On a snow rover, M8 screws pass right through square frame tubes to hold drives, lamps and a tow hitch. Tightened on a bare tube they would dent its walls. A loose insert in the tube must carry the clamp force.

- Tube: aluminium, 30 mm square, 3 mm wall.
- The insert goes in through a 14.25 mm hole in the near wall and stands on the inside of the far wall, which has a 9 mm hole for the screw.
- A washer of 16 mm outside and 8.4 mm bore covers the hole in the near wall, under the screw's head. Both are stainless steel.
- Clamp force: 12 kN.
- Wet and salty at times, down to -40 °C.
- 60 a year.

The clamp force should run from the washer through the insert to the far wall, and leave the near wall unloaded. So the length is 27.5 mm: the tube's 30 mm less one wall, plus 0.5 mm that stands proud and holds the washer off the near wall. A flush sleeve of 27 mm would let the washer press on that wall: 12 kN shortens the sleeve by 0.05 mm, and extruded tube varies by a few tenths. Of the 0.5 mm, 0.45 mm is left for the tube. Before the sleeves are turned, measure the tubes from the near wall's outer face to the far wall's inner face. If one is deeper than 27.4 mm, make the length the largest depth found plus 0.1 mm.

The outside is 14 mm, an easy push into the 14.25 mm hole. The bore is 8.5 mm, enough for an M8 screw while keeping metal under the load. After the 0.3 mm edge breaks, each end face has about 76 mm², so 12 kN presses with 158 MPa. 6061-T6 stands that, and being the tube's own alloy it makes no galvanic pair with the tube and shrinks with it in the cold. With the stainless washer and screw it does make one, so its end gets a smear of grease under the washer, to keep salt water out.

It is turned from bar and parted off. Both ends are alike, so it can't go in the wrong way round.

The model, in build123d:

```python
"""Crush sleeve."""

from build123d import *

TUBE, TUBE_WALL = 30, 3
SLEEVE_D = 14  # crush sleeves in the rails
SLEEVE_PROUD = 0.5  # holds the washer off the near wall, though tubes vary and the sleeve shortens under load
LEAD_IN = 0.5


def outline(points, plane=Plane.XZ):
    """A closed polygon as a sketch; on Plane.XZ its points are (radius, height) for a revolve about z."""
    with BuildSketch(plane) as sketch:
        with BuildLine():
            Polyline(*points, close=True)
        make_face()
    return sketch.sketch


def ring_profile(bore, outside, length, edge=LEAD_IN):
    """The section of a ring with all four edges broken."""
    a, b = bore / 2, outside / 2
    return [(a + edge, 0), (b - edge, 0), (b, edge), (b, length - edge), (b - edge, length), (a + edge, length), (a, length - edge), (a, edge)]


CRUSH_SLEEVE = ring_profile(8.5, SLEEVE_D, TUBE - TUBE_WALL + SLEEVE_PROUD, 0.3)

with BuildPart() as sleeve:
    revolve(outline(CRUSH_SLEEVE), Axis.Z)

result = sleeve.part
```
